Moving part of a covered linear stage; mm from the stage's underside (z) and centre plane (y).
- Guide block: 27 wide, top at z 24.5, M3 threads on a 20 x 20 square, 3.5 deep.
- Ball nut: 27.98 x 45, axis at z 42, entering from the idler end, with a 5 wide key reaching 16 below the axis. A flange 31 x 28 x 3 with M3 screws on a 25 x 22 grid clamps it; nothing may stand out of the end face.
- Fixed walls: y ±16.5 to ±18.5, up to z 43.
- Fixed cover: lips at y ±23.4 to ±25 from z 40.5, ribs beyond y ±22 from z 54.5, roof from z 58.8 to 60.
- Tool plate across the cover: six M4, 25 pitch, rows 60 apart.
- Stops 163 apart; 100 of travel needed. The motor-end stop has a boss, 23.5 across, 4 high, on the axis.
- 294 N down, possibly all on one tool row; 565 N along the axis.
- 1,000 a year.

The load has to get from the guide to a tool plate above a closed cover. The section therefore folds over the walls, under the lips and up into two 8 mm wings whose tops are at 62.5 mm. Such a section is extruded in 6063-T6, sliced and milled. At 60 mm long it leaves 1.5 mm of overtravel at each end.

With 1 mm to wall and lip, the web between them is 2.9 mm thick. All 294 N on one tool row bends it at 294 × 9 / (60 × 2.9² / 6) = 31 MPa.

The block seat, 27.3 mm wide and 2 deep, has one flank as datum. Its screws are reached from the top through the empty nut bore, and their heads lie below the nut.

The 28.1 mm nut bore ends at a shoulder. It leaves walls of only 1.45 mm, to be tested under load. A recess 7 mm deep hides flange and screw heads, and leaves the nut 0.5 mm proud so that it is truly clamped. Beyond the shoulder, a 25 mm throat passes over the boss.

The part in CadQuery (millimetres):

```python
"""Carriage."""

import cadquery as cq

AXIS_Z = 42
CARRIAGE_L = 60
EDGE = 0.4  # chamfer along the wings' tops
LEAD_IN = 0.3  # chamfer on bores, holes and the outline of both end faces
TIP_R = 0.4  # least corner of an extrusion
M3, M4 = 3, 4
PITCH = {M3: 0.5, M4: 0.7}
CLEAR = {M3: 3.4, M4: 4.5}
COUNTERBORE = {M3: 6.5, M4: 7.5}
BLOCK_W = 27
BLOCK_H = 13
BLOCK_SQUARE = 20
CHANNEL_W, WALL_T, WALL_TOP = 33, 2, 43
SEAT_Z = 11.5  # milled seat of the guide's rail
SEAT_PLAY = 0.3  # rail and block bear with their datum sides on the -y flanks of their seats; the other flanks stand clear
SEAT_Y = SEAT_PLAY / 2
COVER_W = 50
COVER_T = 1.2
SADDLE_W = COVER_W - 2 * COVER_T
BARB = 0.4
NUT_L = 45
NUT_KEY_W = 5
FLANGE_W = 31
FLANGE_H = 28
FLANGE_R = 3
FLANGE_GRID = (25, 22)
NUT_THREAD = 7.7
CARRIAGE_W, WING_T, WING_TOP, WING_FOOT = 68, 8, 62.5, 34.5
DECK_Z, DECK_W, DECK_R, SHOULDER_Z, LIP_SLOT_Z = 57.5, 29, 8, 50.5, 39
RUN_GAP = 1  # to the walls of the base and the barbs of the cover
BODY_W = SADDLE_W - 2 * (BARB + RUN_GAP)
KEEL_W, KEEL_Z, BLOCK_SEAT_W = CHANNEL_W - 2 * RUN_GAP, 22.5, BLOCK_W + SEAT_PLAY  # the keel reaches past the block's chamfers, and locates the carriage
BLOCK_TOP = SEAT_Z + BLOCK_H
BLOCK_SCREW_Z = BLOCK_TOP + 2  # heads lie below the nut
NUT_SEAT_D = 28.1  # 0.06 a side takes up the tolerances of the guide
RECESS_GAP, RECESS_DEPTH, NIP = 0.3, 7, 0.5  # even the shortest nut stands proud of the recess, so that the flange bears on it
NUT_SEAT_EDGE = 0.2  # under the recess's roof; the nut's own chamfer leads it in
THROAT_D = 25  # behind the nut's shoulder; it passes over the boss of the motor-end stop
KEYWAY_W, KEYWAY_R = NUT_KEY_W + 0.2, 16.3  # extruded, below the axis
TOOL_PITCH, TOOL_ROWS, TOOL_THREAD = 25, 60, 10


def mirrored(half):
    """A whole outline from the corners (y, z, radius) of its right half."""
    return half + [(-y, z, r) for y, z, r in reversed(half)]


def grid(across, up, centre=(0, 0)):
    """The four corners of a hole pattern."""
    return [(centre[0] + u * across / 2, centre[1] + v * up / 2) for u, v in ((-1, -1), (1, -1), (1, 1), (-1, 1))]


def drill_depth(d, thread):
    """Full-diameter depth of the tap drill under a blind thread."""
    return thread + 2 * PITCH[d]


BLOCK_SCREWS = grid(BLOCK_SQUARE, BLOCK_SQUARE)
NUT_SCREWS = grid(*FLANGE_GRID)
TOOL_HOLES = [(side * k * TOOL_PITCH, side * TOOL_ROWS / 2) for side in (1, -1) for k in (-1, 0, 1)]


def carriage_outline(stock=0):
    """Keel in the channel, folded over the walls and under the cover's lips to two wings; stock is left on the wings' tops."""
    keel, web, wing, side = KEEL_W / 2, CHANNEL_W / 2 + WALL_T + RUN_GAP, CARRIAGE_W / 2 - WING_T, CARRIAGE_W / 2
    arch, top, bevel = WALL_TOP + RUN_GAP, WING_TOP + stock, EDGE + stock
    return mirrored([
        (keel, KEEL_Z, 0.5), (keel, arch, 1.5), (web, arch, 1.5), (web, WING_FOOT, 0.5), (side, WING_FOOT, 0.5),
        (side, top - bevel, 0), (side - bevel, top, 0), (wing + bevel, top, 0), (wing, top - bevel, 0),
        (wing, LIP_SLOT_Z, 1), (BODY_W / 2, LIP_SLOT_Z, 1), (BODY_W / 2, SHOULDER_Z, 1), (DECK_W / 2, DECK_Z, DECK_R)])


def bar(outline, length):
    """A bar along X, centred on the origin, from corners with their radii."""
    body = cq.Workplane("YZ").polyline([(y, z) for y, z, _ in outline]).close().extrude(length / 2, both=True)
    for radius in sorted({r for _, _, r in outline if r}):
        corners = [cq.Vector(0, y, z) for y, z, r in outline if r == radius]
        body = (
            body.edges("|X")
            .filter(lambda e: any((e.Center() - c).Length < 1e-4 for c in corners))
            .fillet(radius)
        )
    return body


def hole_form(*steps, lead=LEAD_IN, exit_lead=0):
    """The room of a stepped hole down -Z: (diameter, depth) from the mouth inward, chamfered at its mouths."""
    corners, top = [(0, 0), (steps[0][0] / 2 + lead, 0)], lead
    for d, depth in steps:
        corners += [(d / 2, -top), (d / 2, -depth)]
        top = depth
    if exit_lead:
        corners[-1:] = [(d / 2, exit_lead - top), (d / 2 + exit_lead, -top)]
    return turned(corners + [(0, -top)])


def tapped_form(d, thread):
    """The room of a blind tapped hole."""
    return hole_form((d, thread), (d - PITCH[d], drill_depth(d, thread)))


def turned(corners):
    """A solid of revolution about Z from corners (radius, z)."""
    return cq.Workplane("XZ").polyline(corners).close().revolve(360, (0, 0), (0, 1)).val()


half = CARRIAGE_L / 2
carriage = bar(carriage_outline(), CARRIAGE_L).faces("|X").edges().chamfer(LEAD_IN)

keyway = (
    cq.Workplane(origin=(0, 0, AXIS_Z - KEYWAY_R))
    .box(CARRIAGE_L, KEYWAY_W, KEYWAY_R, centered=(True, True, False))
    .edges("|X").fillet(TIP_R)
)
carriage = carriage.cut(keyway)

# recess for the nut's flange
recess = (
    cq.Workplane(origin=(-half, 0, FLANGE_H / 2 + RECESS_GAP))
    .box(RECESS_DEPTH, FLANGE_W + 2 * RECESS_GAP, AXIS_Z, centered=(False, True, False))
    .edges("|X").fillet(FLANGE_R + RECESS_GAP)
)
carriage = carriage.cut(recess)

nut_face = cq.Workplane(cq.Plane((RECESS_DEPTH - half, 0, AXIS_Z), (0, -1, 0), (-1, 0, 0)))
nut_seat = hole_form(
    (NUT_SEAT_D, NUT_L - NIP), (THROAT_D, CARRIAGE_L - RECESS_DEPTH), lead=NUT_SEAT_EDGE, exit_lead=LEAD_IN)
carriage = carriage.cut(nut_face.pushPoints([(0, 0)]).eachpoint(nut_seat, True))
carriage = carriage.cut(nut_face.pushPoints(NUT_SCREWS).eachpoint(tapped_form(M3, NUT_THREAD), True))

block_screw = hole_form((COUNTERBORE[M3], DECK_Z - BLOCK_SCREW_Z), (CLEAR[M3], DECK_Z - KEEL_Z))
carriage = carriage.cut(
    cq.Workplane(origin=(0, 0, DECK_Z)).pushPoints(BLOCK_SCREWS).eachpoint(block_screw, True))
carriage = carriage.cut(
    cq.Workplane(origin=(0, 0, WING_TOP)).pushPoints(TOOL_HOLES).eachpoint(tapped_form(M4, TOOL_THREAD), True))

# seat of the guide block
carriage = carriage.cut(
    cq.Workplane(origin=(0, SEAT_Y, 0)).box(CARRIAGE_L, BLOCK_SEAT_W, BLOCK_TOP, centered=(True, True, False)))

result = carriage
```
